Design the turning head, which carries a welding robot's arm. Datum: turning axis, floor at z = 0, x forward.

Below, it sits on a hub: spigot 166, flange top at z = 198, twelve M6 on 182. The turning motor, 120 square, stands on the hub up to z = 356 and lifts out upward. The base's stop pin stands at radius 167, up to z = 186.

The shoulder axis runs along y at x = 150, z = 450. Its reducer enters from −y: spigot 160 by 28, face at y = −76, sixteen M8 on 178. Its motor enters from +y: pilot 110, face at y = −22, four M8 on 145. The arm swings on the −y side from −90° to 155° and needs a stop beyond each end.

Each axis peaks at 1,029 N·m. Two cable bundles rise near radius 120. Their plugs lie behind a hood on the −y side: face at y = −118, four M5 at x, z = (−62, 226), (−62, 286), (70, 226) and (70, 258). The 140 kg robot is lifted by this part. 3,000 a year.

This piece turns with the arm but doesn't load the shoulder, so weight matters little. Grey iron, sand cast, gives a stiff hollow body with walls near 9 mm. The pattern parts along the middle, with 1.2° of draft to both sides, and cores form the hollow.

The foot is a rim 364 across. It is wide enough to hold a stop dog at radius 167, in a bored seat that takes the shear off its screw. From it the body narrows into a cheek at the shoulder. The reducer's 160 seat is bored from the arm's side and the motor's 110 pilot from the other. Two bays open upward and to the side, so that both motors come out without moving the arm. The arm's brake is in the shoulder motor, so the arm must be propped before that motor is unscrewed.

Two lugs on the arm's side carry rubber buffers, set so that the arm meets each one squarely. A slot 34 by 76 in the floor lets the cables up. Its middle is at radius 122, which leaves 6 mm of iron beside the recess for the hub's flange. At radius 118 only 2 mm would be left, which a shifted core or the boring tool can break. Two M10 eye bolts sit 190 apart at z = 450, on bosses of their own. The arm passes 17 mm from the near one's axis, too close for its ring, 45 across, to turn toward the other. Both rings therefore stand along x and mustn't be pulled sideways: the robot has to be lifted from a beam, with its two slings upright and 190 apart.

CAD program (CadQuery, mm):

```python
"""Turning head."""

import math
import cadquery as cq

SHOULDER_X = 150
SHOULDER_Z = 450
SHOULDER_AT = (SHOULDER_X, SHOULDER_Z)
STOCK = 2
DRAFT = 1.2
LEAD_IN = 0.5


def polar(r, angle, at=(0, 0)):
    return at[0] + r * math.cos(math.radians(angle)), at[1] + r * math.sin(math.radians(angle))


def circle_of(count, pcd, first=0, at=(0, 0)):
    return [polar(pcd / 2, first + 360 * k / count, at) for k in range(count)]


def spot(axis, level, at=(0, 0)):
    """The point at that level along an axis; at gives its other two coordinates, in the order x, y, z."""
    k = "XYZ".index(axis[-1])
    return cq.Vector(*at[:k], level, *at[k:])


def rod(d, axis, a, b, at=(0, 0), d_end=None):
    start, way = spot(axis, a, at), spot(axis, 1 if b > a else -1)
    if d_end:
        return cq.Solid.makeCone(d / 2, d_end / 2, abs(b - a), start, way)
    return cq.Solid.makeCylinder(d / 2, abs(b - a), start, way)


def outline(points, r=0):
    face = cq.Face.makeFromWires(cq.Wire.makePolygon([cq.Vector(u, v) for u, v in points], close=True))
    return face.fillet2D(r, face.Vertices()) if r else face


def oblong(u0, u1, v0, v1, r=0):
    """A rectangle with round corners."""
    return outline([(u0, v0), (u1, v0), (u1, v1), (u0, v1)], r)


def prism(face, axis, a, b, draft=0, edge=0):
    """A face drawn from level a to level b, narrowing by draft, with its far edge rounded."""
    plane = cq.Plane.named({"X": "YZ", "Y": "XZ", "Z": "XY"}[axis[-1]], spot(axis, a))
    solid = cq.Workplane(obj=cq.Solid.extrudeLinear(face.moved(cq.Location(plane)), spot(axis, b - a), draft))
    return solid.faces((">" if b > a else "<") + axis[-1]).edges().fillet(edge) if edge else solid


def parted(face, axis, a, b, parting=0, edge=0):
    """A prism with draft to both sides of a parting."""
    return prism(face, axis, parting, a, DRAFT, edge).union(prism(face, axis, parting, b, DRAFT, edge))


def spun(profile):
    """A solid of revolution about z from (diameter, z) corners."""
    return cq.Workplane("XZ").polyline([(d / 2, z) for d, z in profile]).close().revolve(360, (0, 0, 0), (0, 1, 0))


def section(level, u0, u1, v0, v1, mid_u, mid_v, n_low, n_high, lean):
    """A closed curve, u0 to u1 wide at mid_v and v0 to v1 high at mid_u. n: 2 is an ellipse, 5 nearly square, below and above mid_u. lean: draft along v."""
    edges = []
    for high in (v1 - mid_v, v0 - mid_v):
        fine = []
        for k in range(401):
            c, s = math.cos(k * math.pi / 400), math.sin(k * math.pi / 400) * (0 < k < 400)
            half, power = (u1 - mid_u, 2 / n_high) if c > 0 else (mid_u - u0, 2 / n_low)
            fine.append(cq.Vector(mid_u + (half - lean * abs(high) * s ** power) * math.copysign(abs(c) ** power, c), mid_v + high * s ** power))
        run = [0]
        for a, b in zip(fine, fine[1:]):
            run.append(run[-1] + (b - a).Length)
        points = [fine[0]]
        for k in range(1, 14):
            s = run[-1] * k / 14
            i = sum(r <= s for r in run) - 1
            points.append(fine[i] + (fine[i + 1] - fine[i]) * ((s - run[i]) / (run[i + 1] - run[i])))
        points.append(fine[-1])
        ways = [cq.Vector(-lean * abs(high), sign * high).normalized() * (run[-1] / 14) for sign in (1, -1)]
        edges.append(cq.Edge.makeSpline(points, tangents=ways, parameters=list(range(15)), scale=False))
    return cq.Wire.assembleEdges(edges).moved(cq.Location(cq.Vector(0, 0, level)))


def even(rows, count):
    """Rows at even steps, on curves that pass through the given ones and never overshoot them."""
    gaps = [math.hypot(b[0] - a[0], max(abs(v - u) for u, v in zip(a[1:5], b[1:5]))) for a, b in zip(rows, rows[1:])]
    rates = [[(v - u) / h for u, v in zip(a, b)] for a, b, h in zip(rows, rows[1:], gaps)]
    slopes = [rates[0], *([2 * p * q / (p + q) if p * q > 0 else 0 for p, q in zip(a, b)] for a, b in zip(rates, rates[1:])), rates[-1]]
    for i in range(count):
        s, k = i * sum(gaps) / (count - 1), 0
        while k < len(gaps) - 1 and s > gaps[k]:
            s, k = s - gaps[k], k + 1
        t, h = s / gaps[k], gaps[k]
        yield [(1 + 2 * t) * (1 - t) ** 2 * a + t * (1 - t) ** 2 * h * p + t * t * (3 - 2 * t) * b + t * t * (t - 1) * h * q
               for a, b, p, q in zip(rows[k], rows[k + 1], slopes[k], slopes[k + 1])]


def body(rows, count=18, draft=0):
    """A smooth solid through rows (level, u0, u1, v0, v1, mid_u, mid_v, n_low, n_high); u, v and level are x, y and z."""
    return cq.Workplane(obj=cq.Solid.makeLoft([section(*row, math.tan(math.radians(draft))) for row in even(rows, count)]))


def seat(side, at, d, top, floor, fit=False):
    """A round seat; fit: H7, with a lead-in."""
    bore = cq.Workplane(obj=rod(d, side, top, floor, at))
    if fit:
        bore = bore.union(rod(d + 2 * LEAD_IN, side, top, top + math.copysign(LEAD_IN, floor - top), at, d_end=d))
    return bore


def pocket(side, box, r, top, floor):
    """A pocket with round corners; box is (u0, u1, v0, v1)."""
    return prism(oblong(*box, r), side, top, floor)


def holes(side, points, d, top, depth, tilt=0):
    out = -1 if side[0] == "-" else 1
    drills = cq.Workplane().newObject([rod(d, side, top, top - out * depth, at) for at in points])
    return drills.rotate((0, 0, 0), (0, 1, 0), -tilt) if tilt else drills


BIG_MOTOR_PILOT, BIG_MOTOR_PCD = 110, 145
BIG_CYCLOID_CASE, BIG_CYCLOID_FLANGE_TO, BIG_CYCLOID_PCD = 160, 36, 178
CASE_SCREWS = 16
ZERO_PIN = 6  # a gauge pin drops through both links of an axis at one angle only, which finds its zero again

LOOP_R = 121
SUPPORT_HOLES = 21
LANES = LOOP_R + 8, LOOP_R - 8  # the two bundles roll side by side
MOVING_SUPPORT = 120
STOP_R = 167
DOG_ANGLE = 75
PIN_D = 20
DOG_CORE = 18
DOG_SUNK = 8
DOG_THREAD = 14
TURN_ZERO = (-STOP_R, 0)


def support_holes(angle):
    return [polar(math.hypot(lane, SUPPORT_HOLES), angle + s * math.degrees(math.atan2(SUPPORT_HOLES, lane))) for lane in LANES for s in (-1, 1)]


RIM_D, RIM_UNDER, RIM_TOP, RIM_HOLES = 364, 188, 200, circle_of(12, 338, 5)
SHOULDER_OUTPUT = -112
SHOULDER_MOTOR_Y = -22
CHEEK_Y = SHOULDER_OUTPUT + BIG_CYCLOID_FLANGE_TO
HUB_D, HUB_FLANGE_D, HUB_FLANGE_TOP, HUB_SCREWS, HUB_DOWEL = 166, 196, 198, circle_of(12, 182, 15), polar(91, 0)  # motor hub
HOOD_Y, HOOD_SCREWS = -118, [(-62, 226), (-62, 286), (70, 226), (70, 258)]
EYES, EYE_Z = [(-55, -77), (-55, 113)], 450  # two sling legs straddle the centre of mass of the folded robot
EYE_POST, POST_FROM, POST_TO = [(-82, 272), (-26, 272), (-41, EYE_Z + STOCK), (-69, EYE_Z + STOCK)], 100, 126
HEAD_LUG_TOP, HEAD_NIPPLE, SHOULDER_ZERO = 564, (SHOULDER_X + 6, -47), (23, 106)  # the zero pin's place, from the shoulder's axis
FRONT_TILT = 29  # about y
FRONT_BUFFER = (-124, 222)
FRONT_BUFFER_X = 247.5
REAR_BUFFER = (-2, -127)
REAR_BUFFER_Z = 370
RISER_ANGLE, RISER_SLOT, RISER_TOP = MOVING_SUPPORT + 38, (17, 38), RIM_TOP + 14  # the harnesses come up through a collar in the floor, 6 mm clear of the hub flange's recess: its half width and length
DOG_AT, DOG_BOSS_TOP, PIN_WAY = polar(STOP_R, DOG_ANGLE), RIM_UNDER + DOG_SUNK + DOG_THREAD - 1, polar(STOP_R, 140)  # a new stop pin goes in through the rim
FRONT_LUG_END, REAR_LUG_END, EYE_BOSS_END, CHIN_END = -141, -143, -90, 70
CREST_Y = -68  # the cheek is widest here, and has draft to both sides
HEAD_ROWS = [(196, -153, 153, -153, 153, 0, 0, 2, 2), (250, -149, 152, -149, 149, 0, 0, 2, 2), (300, -142, 172, -140, 140, 0, -10, 2.1, 2.1),
             (350, -128, 214, -120, 110, 10, -40, 2.4, 2.4), (400, -98, 244, -104, 48, 50, -62, 3, 3), (450, -42, 254, -98, -10, 100, -66, 3.6, 3.6),
             (490, 20, 246, -96, -32, 130, -68, 4, 4), (520, 68, 227, -96, -42, 145, -68, 4, 4), (541, 101, 200, -96, -47, 150, -68, 4, 4),
             (552, 130, 170, -96, -49, 150, -68, 4, 4)]
HEAD_ROOM_ROWS = [(RIM_TOP, -143, 143, -143, 143, 0, 0, 2, 2), (250, -140, 143, -140, 140, 0, 0, 2, 2), (300, -133, 161, -131, 131, 0, -10, 2.1, 2.1),
                  (350, -118, 202, -110, 98, 10, -40, 2.4, 2.4), (392, -92, 228, -97, 46, 44, -58, 2.9, 2.9)]


def under_rim():
    """What lies under the cast rim, whose stock has draft from the middle plane."""
    return prism(outline([(-200, RIM_UNDER - 1.1), (0, RIM_UNDER - 4.7), (200, RIM_UNDER - 1.1), (200, 150), (-200, 150)]), "X", -200, 200)


def riser_slot(a, b, grown=0):
    wide, long = (half + grown for half in RISER_SLOT)
    return (cq.Workplane("XY", origin=(0, 0, a)).center(*polar(LOOP_R + 1, RISER_ANGLE))
            .slot2D(2 * long, 2 * wide, RISER_ANGLE + 90).extrude(b - a))


def eye_post():
    return prism(outline(EYE_POST, 4), "Y", POST_FROM, POST_TO, DRAFT, edge=2)


def head_skin():
    flat_side = [(-180, 210), (-180, 600), (CHEEK_Y - 1, 600), (CHEEK_Y - 1, 344), (HOOD_Y - STOCK, 312), (HOOD_Y - STOCK, 212)]
    front_lug = [(FRONT_BUFFER_X + STOCK, FRONT_BUFFER[1] + 19), (FRONT_BUFFER_X + STOCK, FRONT_BUFFER[1] - 19), (222, FRONT_BUFFER[1] - 19), (216, FRONT_BUFFER[1] - 3)]
    skin = body(HEAD_ROWS, count=24, draft=DRAFT)
    skin = skin.union(spun([(0, RIM_UNDER - 6), (RIM_D + 1, RIM_UNDER - 6), (RIM_D, RIM_TOP - 2), (RIM_D - 3, RIM_TOP - 0.5), (320, RIM_TOP + 1.5), (312, RIM_TOP + 4),
                            (309, RIM_TOP + 12), (298, RIM_TOP + 14), (0, RIM_TOP + 14)]))
    skin = skin.cut(under_rim())
    skin = skin.union(prism(oblong(DOG_AT[0] - 17, DOG_AT[0] + 17, RIM_UNDER, DOG_BOSS_TOP + 1, 6), "Y", 125, RIM_D / 2, DRAFT)
                      .intersect(rod(RIM_D - 4, "Z", RIM_UNDER, 220)))  # boss over the dog
    skin = skin.cut(prism(oblong(-190, 222, 376, 610, 14), "Y", 180, -24, DRAFT, edge=8))  # bay of the shoulder motor
    skin = skin.cut(prism(oblong(-200, 89, 301, 620, 14), "Y", 180, -63, DRAFT, edge=8))  # bay of the turning motor
    skin = skin.cut(prism(outline(flat_side), "X", -200, 300))  # the lower arm swings on this side
    skin = skin.cut(rod(215, "Y", -150, CHEEK_Y - 1, SHOULDER_AT, d_end=212))  # scoop under the reducer
    for y in (CHEEK_Y - STOCK, -58):
        skin = skin.union(rod(202.5, "Y", CREST_Y, y, SHOULDER_AT, d_end=202))
    skin = skin.union(rod(178, "Y", CREST_Y, SHOULDER_MOTOR_Y + STOCK, SHOULDER_AT, d_end=176))
    skin = skin.cut(rod(BIG_CYCLOID_CASE - 2 * STOCK, "Y", -90, -46, SHOULDER_AT, d_end=BIG_CYCLOID_CASE - 3 * STOCK))
    skin = skin.union(parted(oblong(SHOULDER_X - 14, SHOULDER_X + 33, 534, HEAD_LUG_TOP + 1.5, 3), "Y", CHEEK_Y + 1, -38, CREST_Y, edge=2))  # lug of the grease outlet and the zero pin
    skin = skin.union(parted(oblong(EYES[0][0] - 13, EYES[0][0] + 13, 405, EYE_Z + STOCK, 4), "Y", EYE_BOSS_END, -62, CREST_Y))
    skin = skin.union(eye_post())
    skin = skin.union(prism(outline(front_lug, 4), "Y", -88, FRONT_LUG_END, DRAFT, edge=2).rotate((0, 0, 0), (0, 1, 0), -FRONT_TILT))
    skin = skin.union(prism(oblong(REAR_BUFFER[0] - 19, REAR_BUFFER[0] + 19, 336, REAR_BUFFER_Z + 3, 6), "Y", -72, REAR_LUG_END, DRAFT, edge=3))
    skin = skin.union(prism(outline([(-4, 349), (10, 362), (96, 306), (80, 292)], 6), "Y", -70, -119, 2, edge=3))  # rib from lug to lug
    for d, at in ((26, (-88, 364)), (36, (12, 396))):  # round bosses
        skin = skin.union(rod(d, "Y", -72, CHEEK_Y - 4, at, d_end=d - 3))
    skin = skin.union(prism(outline([(150, 296), (164, 296), (209, 344), (209, 356), (150, 356)], 6), "Y", -24, CHIN_END, DRAFT, edge=3))  # chin
    scallop = prism(outline([(146, 224), (146, 232), (156, 250), (170, 250), (170, 212)]), "Y", -60, 60)
    return skin.cut(scallop.rotate((0, 0, 0), (0, 0, 1), -42))  # scallop over the rim


def head_room():
    """The hollow with its openings: the hub's bore, the harness's slot, the front window and the way into the hood."""
    return (
        body(HEAD_ROOM_ROWS, count=10)
        .cut(prism(outline([(-170, 190), (-170, 400), (-64, 400), (-64, 340), (HOOD_Y + 10, 308), (HOOD_Y + 10, 190)]), "X", -200, 300))
        .cut(rod(226, "Y", -130, -57, SHOULDER_AT))
        .cut(rod(180, "Y", CREST_Y, SHOULDER_MOTOR_Y + 2 * STOCK, SHOULDER_AT))
        .cut(eye_post())
        .cut(rod(212, "Z", RIM_TOP - 2, RISER_TOP))
        .cut(riser_slot(RIM_TOP - 2, RISER_TOP, 10))
        .union(rod(HUB_D - 3 * STOCK, "Z", 180, 216))
        .union(riser_slot(180, 216))
        .union(parted(oblong(130, 172, 235, 260), "Y", -15, 30, edge=4))
        .union(prism(oblong(-48, 54, 226, 282, 8), "Y", -100, -140, DRAFT))
        .cut(under_rim())
    )


HEAD_CUTS = [
    seat("-Z", (0, 0), RIM_D + 10, RIM_UNDER - 6, RIM_UNDER),  # underside
    seat("-Z", (0, 0), HUB_FLANGE_D + 2, RIM_UNDER, HUB_FLANGE_TOP),  # recess for the hub's flange
    seat("-Z", (0, 0), HUB_D, HUB_FLANGE_TOP, 216, fit=True),  # hub seat
    seat("-Z", DOG_AT, DOG_CORE, RIM_UNDER, RIM_UNDER + DOG_SUNK, fit=True),  # seat of the dog
    holes("-Z", [DOG_AT], 8, RIM_UNDER + DOG_SUNK, DOG_THREAD),  # dog, tap through
    holes("-Z", [PIN_WAY], PIN_D + 1, RIM_UNDER, RIM_TOP + 6 - RIM_UNDER),  # way of the stop pin
    holes("-Z", HUB_SCREWS, 6, HUB_FLANGE_TOP, 16),  # hub screws, tap through
    holes("-Z", RIM_HOLES, 8, RIM_UNDER, RIM_TOP + 2 - RIM_UNDER),  # rim holes, tap through
    holes("-Z", [HUB_DOWEL], 6, HUB_FLANGE_TOP, 9),  # hub dowel, ream
    holes("-Z", [TURN_ZERO], ZERO_PIN, RIM_UNDER, RIM_TOP + 2 - RIM_UNDER),  # zero pin, ream
    holes("-Z", support_holes(MOVING_SUPPORT), 4, RIM_UNDER, RIM_TOP - RIM_UNDER),  # cable supports, tap through
    seat("-Y", SHOULDER_AT, 208, CHEEK_Y - 3, CHEEK_Y),  # cheek
    seat("-Y", SHOULDER_AT, BIG_CYCLOID_CASE, CHEEK_Y, -44, fit=True),  # reducer seat
    holes("-Y", circle_of(CASE_SCREWS, BIG_CYCLOID_PCD, 180 / CASE_SCREWS, SHOULDER_AT), 8, CHEEK_Y, 15),  # reducer screws, tap
    holes("-Y", [(SHOULDER_X + SHOULDER_ZERO[0], SHOULDER_Z + SHOULDER_ZERO[1])], ZERO_PIN, CHEEK_Y + 1, 8),  # zero pin, ream
    pocket("-Y", (-102, 83, 213, 304), 10, HOOD_Y - 3, HOOD_Y),  # hood face
    holes("-Y", HOOD_SCREWS, 5, HOOD_Y, 12),  # hood screws, tap through
    pocket("+Y", (SHOULDER_X - 64, SHOULDER_X + 64, SHOULDER_Z - 64, SHOULDER_Z + 64), 11, SHOULDER_MOTOR_Y + 3, SHOULDER_MOTOR_Y),  # motor face
    seat("+Y", SHOULDER_AT, BIG_MOTOR_PILOT, SHOULDER_MOTOR_Y, SHOULDER_MOTOR_Y - 4, fit=True),  # motor pilot
    seat("+Y", SHOULDER_AT, 45, SHOULDER_MOTOR_Y - 4, SHOULDER_MOTOR_Y - 13, fit=True),  # seal seat
    seat("+Y", SHOULDER_AT, 34, SHOULDER_MOTOR_Y - 13, -47),  # way of the input gear
    holes("+Y", circle_of(4, BIG_MOTOR_PCD, 45, SHOULDER_AT), 8, SHOULDER_MOTOR_Y, 13),  # motor screws, tap
    holes("+Z", EYES, 42, EYE_Z + 8, 8),  # seats of the eye bolts, flat
    holes("+Z", EYES, 10, EYE_Z, 20),  # eye bolts, tap
    holes("+Z", [HEAD_NIPPLE], 12, HEAD_LUG_TOP + 2, 2),  # seat of the nipple, flat
    holes("+Z", [HEAD_NIPPLE], 5, HEAD_LUG_TOP, 38),  # grease outlet
    holes("+Z", [HEAD_NIPPLE], 6, HEAD_LUG_TOP, 8),  # nipple, tap
    holes("+Z", [REAR_BUFFER], 42, REAR_BUFFER_Z + 4, 4),  # seat of the rear buffer, flat
    holes("+Z", [REAR_BUFFER], 8, REAR_BUFFER_Z, 13),  # rear buffer, tap
    holes("+X", [FRONT_BUFFER], 42, FRONT_BUFFER_X + 28, 28, FRONT_TILT),  # seat of the front buffer, flat
    holes("+X", [FRONT_BUFFER], 8, FRONT_BUFFER_X, 13, FRONT_TILT),  # front buffer, tap
]

head = head_skin().cut(head_room())
for cut in HEAD_CUTS:
    head = head.cut(cut, clean=False)

result = head
```
